Three air windows in the front wall of a mower's engine hood need a guard against chaff and stalks, 60 a year. The windows are 68 × 14 mm, side by side at 0 and ±90 mm from the middle, and the flat 2 mm aluminium wall has 4.2 mm holes on the same line at ±45 and ±135 mm. The wall ends 16 mm above that line, where it is 329 mm wide, and widens downwards at about 45 degrees on each side.

Stalks should be stopped outside the wall, where they can be wiped off, so the guard is a flat strip on its front. It is laser cut from 2 mm DC01 and powder coated; the coat also parts the steel from the aluminium.

Each window gets 39 holes of 3 mm, in three rows of thirteen at 5 mm pitch both ways, with the middle row on the windows' line. They cover 63 × 13 mm and lie wholly within their 68 × 14 mm window, so no hole is half covered. Between the holes 2 mm of metal remains. The 117 holes open 117 × 7.07 = 827 mm².

The chaff sets the size of the holes. A single row of five 8 mm holes at each window would stop stalks that lie across it, but not chaff: that is only a few millimetres across and flies through an 8 mm hole. Nor would it let in more air, since fifteen such holes open 15 × 50 = 750 mm².

The strip is 24 mm high and so laps 5 mm over the windows above and below. It is 300 mm long at the top and 336 mm at the bottom, which roughly follows the wall's slanted corners. Four 4.2 mm holes match those in the wall for rivets.

The part in FreeCAD (millimetres):

```python
"""Nose grille, drawn in its place on the mower: x = 0 is the wall's middle, y = 305 its front face and z = 984 the windows' line; -y points forward."""

import FreeCAD as App
import Part
from FreeCAD import Vector

Y = Vector(0, 1, 0)
HOOD_T = 2
PANEL_Y = 305
GRILLE_Z, GRILLE_RIVET_XS = 984, (-135, -45, 45, 135)


def both_halves(points):
    """An outline from its right half."""
    return [*points, *((-p[0], *p[1:]) for p in reversed(points) if p[0])]


def holes(points, d):
    """Cutters for round holes through the plate."""
    return [Part.makeCylinder(d / 2, HOOD_T + 2, Vector(x, PANEL_Y + 1, z), -Y) for x, z in points]


points = [Vector(x, PANEL_Y, z) for x, z in both_halves([(150, GRILLE_Z + 12), (168, GRILLE_Z - 12)])]
plate = Part.Face(Part.makePolygon(points + points[:1])).extrude(-Y * HOOD_T)
corners = [e for e in plate.Edges if e.BoundBox.YLength > HOOD_T / 2]
plate = plate.makeFillet(2, corners)

rivets = holes([(x, GRILLE_Z) for x in GRILLE_RIVET_XS], 4.2)
windows = holes([(x + u, GRILLE_Z + v) for x in (-90, 0, 90) for u in range(-30, 31, 5) for v in (-5, 0, 5)], 3)  # small enough to stop chaff

result = plate.cut(rivets + windows)
Part.show(result)
```
